- An installer sets option switches through an opening in a control box's rear panel. This part closes the opening afterwards and carries the mains voltage label, 30 × 10 mm.
- Datum: midpoint between two M3 threads in the panel, 43 mm apart on a level line. Their screws have washers 6.2 mm across.
- The opening is 23 × 8 mm, with its centre 1.7 mm right of the datum and 2 mm above it.
- Free panel face: 26.9 mm to the left of the datum, 30 mm to the right, 11.8 mm below it and 17.5 mm above it.
- It carries no load beyond a fingertip. The air is clean and indoor, and the case is IP20.
- Yearly need: 1,000, with no money for press dies.

Two jobs set the size: covering the opening and giving the label a flat seat. A 52.4 × 21 mm rectangle does both. It overlaps the opening by at least 4.5 mm, at the top edge, where the opening sits closest to the rim.

The label goes between the screws. Their washers leave 43 − 6.2 = 36.8 mm, so a 30 mm label has 3.4 mm free at each end and isn't torn when the screws are turned.

The plate is 1 mm DC01 steel, laser cut and powder coated. With only fingertip load it needs no bends or ribs, and a laser makes 1,000 a year without a die. The two holes are 3.4 mm, which gives M3 screws 0.2 mm of play all round. The corners are rounded to 0.5 mm.

The model, in build123d:

```python
"""Switch cover."""

from build123d import *

M3_CLEAR = 3.4
PLATE_T = 1
PLATE_R = 0.5
SWITCH_COVER_PITCH = 43
CUT = Mode.SUBTRACT


def grid(dx, dy, nx=2, ny=2, at=(0, 0)):
    return [(at[0] + dx * (i - (nx - 1) / 2), at[1] + dy * (j - (ny - 1) / 2)) for i in range(nx) for j in range(ny)]


def row(pitch, count=2, at=(0, 0)):
    return grid(pitch, 0, count, 1, at)


size = (52.4, 21)
t = PLATE_T
holes = row(SWITCH_COVER_PITCH)
d = M3_CLEAR
corner = PLATE_R

with BuildPart() as flat:
    with BuildSketch():
        RectangleRounded(*size, corner)
        for at in holes:
            with Locations(at):
                Circle(d / 2, mode=CUT)
    extrude(amount=t)

result = flat.part
```
